A drone's battery slides up into its lower pod on this part, which also closes the pod. Datum: the ground on the drone's axis; -y is forward.

- Pack: 870 g; cells 21.8 mm across, at a pitch of 21.5 mm, in rows of five, four and three, 72 high, front row at y = -3; a 44 x 6 mm board in front. It rests on a 2 mm pad.
- Plug: 16 x 8.4 mm, facing up, its body between z = 16.5 and 24.5 at y = -40.9 to -32.5.
- A 0.5 mm skid plate lies flush underneath.
- Pack, pad, plug and skid plate are glued to the tray and changed with it.
- Pod: 60 mm radius, 1.2 mm wall, lower edge z = 11; guide slots 3.4 mm wide at y = -3, from z = 21 to 72 with a funnel below from z = 15, their floors at x = ±57.5; shelves at z = 21 to 23, inner edges x = ±27, y = -28.2 to -21.
- Posts: 5.8 mm wide, at 45 degrees, from z = 3 and 53.5 mm radius.
- Allow 1 mm of overtravel.
- Gloved removal, no tools; 17 N downward in flight, pack and tray together.
- 100 a year.

One hand must release and draw out the pack, so the tray has two latches to pinch. Each is a 3 mm arm hanging from a tower, with a barb that hooks 1.4 mm over the pod's shelf and a ridge at the bottom for the finger. Hanging the arm puts its root at z = 44, so it bends over a long length; I expect about 4 N. Pockets 20.4 mm wide admit a gloved thumb and finger.

In flight each barb bears 8.5 N on about 8.7 mm², or 1 MPa.

Two tongues run in the guide slots. Turned round, the cells would strike the shelves, so the pack enters only one way round. The cells' middle lies 38 mm behind the barbs, and the tongues are too slim to take that moment alone: 17 x 38 = 646 N mm would put 63 MPa on them, above PA12's 48 or so. They would bend until the front rim met the pod, the rear would sink about 2 mm, and each barb would bear about 16 N. So each tongue is glued with polyurethane to the outer cell that it touches, from z = 11 to 72, when the pack is glued in; the slots then take the moment with about 13 N at each end. A collar holds the cells, and a pillar holds the plug, so it mates as the tray rises. The rim stops 1 mm short of the pod, which lets the latches click in.

The floor starts at z = 0.8. With the tongues glued, the slots' play lets the rear sink 0.6 mm, and the pack's weight bends the latches' towers, which lowers the tray by about 0.2 mm more. So on flat ground the rear may just touch. That does no harm: the tray can give way upward, and the drone still stands on its feet. Sintered PA12 is tough enough for the arms and forms everything in one piece.

The part in build123d (millimetres):

```python
"""Battery tray."""

import math
from typing import NamedTuple
from build123d import *

TRIPOD = 6.35  # 1/4-20 UNC
PITCH = {2: 0.4, 2.5: 0.45, 3: 0.5, TRIPOD: 1.27}  # coarse
WALL = 1.2  # of all nylon shells
GAP = 0.2  # round a sintered piece
Y = (0, 1, 0)
Z = (0, 0, 1)
HANGING = (Align.CENTER, Align.CENTER, Align.MAX)


class Bore(NamedTuple):
    """A hole: its mouth, the way out of it, diameter and depth. kind: plain, reamed, tapped (through) or blind (tapped). sink: a countersink's diameter."""

    at: tuple
    out: tuple
    d: float
    depth: float
    kind: str = "plain"
    sink: float = 0


def polar(r, angle, z=0):
    return r * math.cos(math.radians(angle)), r * math.sin(math.radians(angle)), z


def turn(angle):
    return Rot(0, 0, angle)


def facing(at, out):
    return Location(Plane(origin=at, z_dir=out))


def core_of(hole):
    """Diameter and depth of a blind thread's tap drill."""
    return round((hole.d - PITCH[hole.d]) * 20) / 20, hole.depth + 3 * PITCH[hole.d]


def drill(*holes):
    for hole in holes:
        with Locations(facing(hole.at, hole.out)):
            Cylinder(hole.d / 2, hole.depth, align=HANGING, mode=Mode.SUBTRACT)
            if hole.kind == "blind":
                d, depth = core_of(hole)
                Cylinder(d / 2, depth, align=HANGING, mode=Mode.SUBTRACT)
            if hole.sink:
                Cone(hole.d / 2, hole.sink / 2, (hole.sink - hole.d) / 2, align=HANGING, mode=Mode.SUBTRACT)


def outline(rows):
    """A flat shape through corners (x, y) or (x, y, radius)."""
    with BuildSketch() as shape:
        Polygon(*[row[:2] for row in rows], align=None)
        for x, y, *radius in rows:
            if radius:
                fillet(shape.vertices().sort_by_distance((x, y, 0))[0], radius[0])
    return shape.sketch


def turned(rows, mode=Mode.ADD):
    """Revolves a section of (radius, z) corners about z."""
    revolve(Plane.XZ * outline(rows), Axis.Z, mode=mode)


def block(x, y, z, mode=Mode.ADD, place=Location()):
    """A box between two values on each axis."""
    with Locations(place * Pos(sum(x) / 2, sum(y) / 2, sum(z) / 2)):
        Box(abs(x[1] - x[0]), abs(y[1] - y[0]), abs(z[1] - z[0]), mode=mode)


TOP = 387
MID, HALF = 179, 46  # the height midway between the rotors, and from there to each
POD_R = 60
POD_IN = POD_R - WALL
RIB_ANGLES = (45, 135, 225, 315)
RIB_T = 9
FOOT_H = 11
FRAME_Z, FRAME_T = 35, 3
FRAME_TOP = FRAME_Z + FRAME_T
POST_T = 5.8
POST_IN = 51.5
LIP = (POD_IN - GAP - 1.2, POD_IN - GAP, 2)  # inner and outer radius, height
LOWER_POST_Z = (3, MID - HALF - FRAME_TOP)
TRAY_Z = 0.8
SKID_T = 0.5
TRAY_FLOOR = TRAY_Z + SKID_T + WALL
OVERTRAVEL = 1  # sleeve, posts and socket let the tray rise so far past its place, so that the latches click in
PLUG_Y, PLUG_Z, HOLDER = -40.9, (16.5, 24), (20, 10)  # the XT60 plug, and the pillar that holds it
CELL_D, CELL_PITCH, PACK_H = 21.8, 21.5, 72  # 21700 cells in shrink wrap
CELLS = [((k - (n - 1) / 2) * CELL_PITCH, -3 + row * CELL_PITCH * math.sin(math.radians(60))) for row, n in enumerate((5, 4, 3)) for k in range(n)]  # set back against the camera's weight; a degree of cyclic trims the rest


def pack_shape(play=0):
    with BuildSketch() as pack:
        with Locations(*CELLS):
            Circle(CELL_D / 2 + play)
        Polygon(*[CELLS[k] for k in (0, 4, 11, 9)], align=None)
    return pack.sketch


PACK_BOARD = (22, 6, 62)  # the protection board on the pack's front: half its width, thickness, height
PACK_FRONT = CELLS[0][1] - CELL_D / 2 - PACK_BOARD[1]
TONGUE_X, TONGUE_Y, FUNNEL, RAIL_Z, COLLAR_TOP = (53.9, 57.3), (-4.5, -1.5), 2, 15, 11
LATCH_Y, TOWER_X, LATCH_X, LATCH_TOP, LATCH_ROOT, RIDGE = (-30.5, -22), (14, 18.5), (23.5, 26.5), 48, 4, 2
SHELF_X = 27
SHELF_Z = (21, 23)
BARB = 1.4
FINGER_AT, FINGER_D = (38.7, -25.5), 20.4  # a pocket takes a gloved thumb, up to the shelf


def upright(rows, y0, y1, mode=Mode.ADD):
    """Extrudes (x, z) corners between two values of y."""
    extrude(Plane.XZ.offset(-y0) * outline(rows), y1 - y0, dir=Y, mode=mode)


def pack_latch():
    """The tray's right-hand latch: an arm hangs from a tower, and ends in a ridge for the finger."""
    (t0, t1), (x0, x1), barb, under, tip = TOWER_X, LATCH_X, SHELF_X + BARB, LATCH_TOP - LATCH_ROOT, TRAY_Z + 1
    rows = [(t0, TRAY_Z), (t1, TRAY_Z), (t1, under, 1.5), (x0, under, 1.5), (x0, tip), (x1 + RIDGE, tip), (x1 + RIDGE, tip + 2), (x1, tip + 2.5), (x1, SHELF_Z[1]),
        (barb, SHELF_Z[1]), (barb, SHELF_Z[1] + 1), (x1, SHELF_Z[1] + 6), (x1, LATCH_TOP, 3.5), (t0, LATCH_TOP, 3.5)]
    with BuildPart(mode=Mode.PRIVATE) as latch:
        upright(rows, *LATCH_Y)
        block(TOWER_X, (LATCH_Y[1], PACK_FRONT - 0.3), (TRAY_Z, COLLAR_TOP))  # ties the tower to the collar
        upright([(HOLDER[0] / 2, TRAY_Z), (t0, TRAY_Z), (t0, SHELF_Z[1] + 5)], LATCH_Y[1] - 2, LATCH_Y[1])
    return latch.part


def skid_shape(play=0):
    """Under the cells, their protection board and its leads."""
    half = [(PACK_BOARD[0] - 3, CELLS[0][1]), (PACK_BOARD[0] - 3, PACK_FRONT, 2), (7, PACK_FRONT, 2), (7, PLUG_Y + 3, 3)]
    with BuildSketch() as shape:
        Polygon(*[CELLS[k] for k in (0, 4, 11, 9)], align=None)
        offset(amount=CELL_D / 2 - 1)
        add(outline([(-x, *rest) for x, *rest in half] + half[::-1]))
        if play:
            offset(amount=play)
    return shape.sketch


rim, floor, lip, (half, _, _) = FOOT_H - OVERTRAVEL, TRAY_Z + WALL, FOOT_H + LIP[2], PACK_BOARD
flare = [(FUNNEL, floor), (FUNNEL, RAIL_Z - OVERTRAVEL), (0, RAIL_Z - OVERTRAVEL + 3 * FUNNEL)]  # a tongue's root fills its rail's funnel
tongue_root = [(TONGUE_Y[1] + y, z) for y, z in flare] + [(TONGUE_Y[0] - y, z) for y, z in flare[::-1]]
with BuildPart() as tray:
    turned([(0, TRAY_Z), (POD_R, TRAY_Z, 2.5), (POD_R, rim), (LIP[1], rim), (LIP[1], lip - 1), (LIP[1] - 0.6, lip), (LIP[0], lip), (LIP[0], rim - 1),
        (POD_IN, rim - 2.5), (POD_IN, floor, 1.3), (0, floor)])
    extrude(Pos(0, 0, floor) * skid_shape(WALL), SKID_T)
    extrude(Pos(0, 0, floor) * pack_shape(WALL), COLLAR_TOP - floor)
    block((-half - WALL, half + WALL), (PACK_FRONT - WALL, CELLS[0][1]), (floor, COLLAR_TOP))
    extrude(Pos(0, 0, TRAY_FLOOR) * pack_shape(0.3), COLLAR_TOP, mode=Mode.SUBTRACT)
    block((-half - 0.3, half + 0.3), (PACK_FRONT - 0.3, CELLS[0][1]), (TRAY_FLOOR, TOP), Mode.SUBTRACT)
    block((-7, 7), (PACK_FRONT - 2, PACK_FRONT), (TRAY_FLOOR, 8.5), Mode.SUBTRACT)  # for the leads
    latch = pack_latch()
    for side in (-1, 1):  # the lower rotor's wash leaves by the pockets, past the cells
        x, y = FINGER_AT
        drill(Bore((side * x, y, floor), Z, FINGER_D, WALL))
        block((side * (LATCH_X[1] + 1), side * x), (y - FINGER_D / 2, y + FINGER_D / 2), (0, floor), Mode.SUBTRACT)
        block((side * TOWER_X[1], side * x), (LATCH_Y[0] - 0.5, LATCH_Y[1] + 0.5), (0, floor), Mode.SUBTRACT)
        add(latch if side > 0 else mirror(latch, Plane.YZ, mode=Mode.PRIVATE))
        x0, x1 = side * TONGUE_X[0], side * TONGUE_X[1]
        upright([(x0, floor), (x1, floor), (x1, PACK_H - 3 * FUNNEL), (x1 - side * FUNNEL, PACK_H), (x0, PACK_H)], *TONGUE_Y)  # glued to its outer cell above the collar
        extrude(Plane.YZ.offset(x0) * outline(tongue_root), abs(x1 - x0), dir=(side, 0, 0))
    with BuildPart() as pillar:  # under the pack's plug, which mates as the tray slides in
        block((-HOLDER[0] / 2, HOLDER[0] / 2), (PLUG_Y - 2, PLUG_Y - 2 + HOLDER[1]), (floor, PLUG_Z[1]))
        chamfer(pillar.edges().group_by(Axis.Z)[-1], 1)
        block((-8.1, 8.1), (PLUG_Y, PLUG_Y + 9), PLUG_Z, Mode.SUBTRACT)
        for side in (-1, 1):  # the leads' ways
            block((side * 1.2, side * 8.1), (PLUG_Y, PLUG_Y + 9), (TRAY_FLOOR, PLUG_Z[0]), Mode.SUBTRACT)
    for side in (-1, 1):  # gussets to the rim, and to the collar
        block((side * 8.4, side * 9.6), (0.3 - POD_IN, PACK_FRONT - 0.3), (floor, rim - 2))
    extrude(Pos(0, 0, TRAY_Z) * skid_shape(GAP), SKID_T, mode=Mode.SUBTRACT)
    for a in RIB_ANGLES:  # a flared notch for each post
        near, wide = POST_T / 2 + GAP, RIB_T / 2
        notch = [(near, LOWER_POST_Z[0] - OVERTRAVEL), (near, rim - 3), (wide, rim), (wide, lip + 1)]
        extrude(turn(a) * (Plane.YZ.offset(POST_IN - 1) * outline(notch + [(-y, z) for y, z in notch[::-1]])), 10, dir=polar(1, a), mode=Mode.SUBTRACT)

result = tray.part
```
